The aluminium deck of a laboratory robot needs a wipeable surface that stands spilled water and buffer. Origin: deck centre, nose toward -y, mm.

Deck outline: 606 x 1,016, ends of 528 radius, corners of 93.

It must let through:
- fourteen M6 countersunk deck screws, heads 13.4 wide and standing 1 mm above the aluminium: x ±160 at y -390, -100, 220, 390; x ±80 at y -390, 220, 390
- the pedestal's six M8 bolts, on a 72 radius about (0, 305), from 0° in steps of 60°; two 6 mm pins on the same radius at -30° and 150°
- M4 holder screws, 45 before and behind (64, -285), (168, -285), (-148, -240) and (-248, 266)
- an M25 cable gland at (-206, 385)
- a sensor lead, through the deck's 9 mm hole at (-136, -156)

100 a year. Plate holders and pedestal must sit flat on it.

Brushed 304 sheet resists water and buffer and hides scratches from plate holders. It only has to cover, since the aluminium below carries the load, so 1 mm is enough. That keeps it under 5 kg: 0.606 x 1.016 m x 7.9 kg/m² is 4.9 kg before the rounded corners. The same 1 mm brings its top level with the deck screws' heads, so nothing stands up under a holder or catches a cloth.

It is laser-cut flat in one pass, outline and holes together, and taped to the deck with tape 0.05 mm thick. The tape stops short of the pedestal's foot, 176 mm across, and of the plate holders: clamped under them it would creep and slacken their screws. The model does not have the tape yet.

All holes have clearance, so that the deck alone locates each part: 14 mm round the screw heads, 9 for the M8 bolts and the sensor's lead, 7 for the pins, 5 for the M4 screws and 25.5 for the gland. Pedestal and holders clamp the skin between themselves and the deck.

Left open, two of these clearances would let spills through. A gap of 0.3 mm round each deck screw's head leads down to the aluminium, and the sensor's 3 mm lead leaves its 9 mm hole open to the electronics below, for water that creeps under the plate holder. So both are filled with neutral-cure silicone at assembly: the gaps round the heads from above once the screws are tight, wiped flush with the skin, and the sensor's hole from below once its lead is through, as the plate holder covers it. Whoever takes out a deck screw or the sensor cuts the silicone away and fills the place afresh. The model does not have the silicone yet either.

The part in CadQuery (millimetres):

```python
"""Deck skin."""

import math
import cadquery as cq

HALF_L, HALF_W = 535, 330
NOSE_R, CORNER_R = 555, 120
NOSE_Y = NOSE_R - HALF_L  # centre of the nose's arc
CORNER_X = HALF_W - CORNER_R
NOSE_ANGLE = math.degrees(math.asin(CORNER_X / (NOSE_R - CORNER_R)))
CORNER_Y = (NOSE_R - CORNER_R) * math.cos(math.radians(NOSE_ANGLE)) - NOSE_Y
SKIN_T = 1
DECK_INSET = 27
POST_X = 160
CROSS_RAIL_Y = (-390, 220, 390)
RAIL_SCREW_Y, CROSS_SCREW_X = (-390, -100, 220, 390), 80
PEDESTAL_Y = 305
PEDESTAL_BOLT_R = 72
NEST_SCREWS = 90
NEST_AT = [(64, -285), (168, -285)]
TRAY_AT = (-148, -228)
TRAY_POCKET_Y = -12
TRAY_SENSOR = (12, 72)
RISER_AT = (-248, 266)
GLAND_AT = (-206, 385)


def polar(r, angle):
    return r * math.cos(math.radians(angle)), r * math.sin(math.radians(angle))


def both(values):
    return [sign * v for v in values for sign in (1, -1)]


def plan(inset):
    """The base's outline from above."""
    side, end = HALF_W - inset, HALF_L - inset
    x, y = polar(NOSE_R - inset, 90 - NOSE_ANGLE)
    y -= NOSE_Y  # (x, y) is where the nose meets the corner
    return (
        cq.Workplane("XY")
        .moveTo(side, -CORNER_Y)
        .lineTo(side, CORNER_Y)
        .tangentArcPoint((x, y), relative=False)
        .threePointArc((0, end), (-x, y))
        .tangentArcPoint((-side, CORNER_Y), relative=False)
        .lineTo(-side, -CORNER_Y)
        .tangentArcPoint((-x, -y), relative=False)
        .threePointArc((0, -end), (x, -y))
        .tangentArcPoint((side, -CORNER_Y), relative=False)
        .close()
    )


DECK_SCREWS = [(x, y) for x in both([POST_X]) for y in RAIL_SCREW_Y] + [(x, y) for x in both([CROSS_SCREW_X]) for y in CROSS_RAIL_Y]
PEDESTAL_BOLTS = [(x, PEDESTAL_Y + y) for x, y in (polar(PEDESTAL_BOLT_R, 60 * k) for k in range(6))]
PEDESTAL_PINS = [(x, PEDESTAL_Y + y) for x, y in (polar(PEDESTAL_BOLT_R, a) for a in (-30, 150))]
HOLDER_SCREWS = [(x, y + s) for x, y in [*NEST_AT, RISER_AT, (TRAY_AT[0], TRAY_AT[1] + TRAY_POCKET_Y)] for s in both([NEST_SCREWS / 2])]
GLAND_M, DECK_SINK = 25, 13.5  # the deck's screws end flush with the skin; silicone fills the gaps round their heads
SENSOR_AT = (TRAY_AT[0] + TRAY_SENSOR[0], TRAY_AT[1] + TRAY_SENSOR[1])  # silicone fills this hole round the lead

sheet = plan(DECK_INSET).extrude(SKIN_T)
for points, d in ((PEDESTAL_BOLTS + [SENSOR_AT], 9), (PEDESTAL_PINS, 7), (HOLDER_SCREWS, 5), (DECK_SCREWS, DECK_SINK + 0.5), ([GLAND_AT], GLAND_M + 0.5)):
    holes = cq.Workplane("XY").pushPoints(points).circle(d / 2).extrude(SKIN_T)
    sheet = sheet.cut(holes)

result = sheet
```
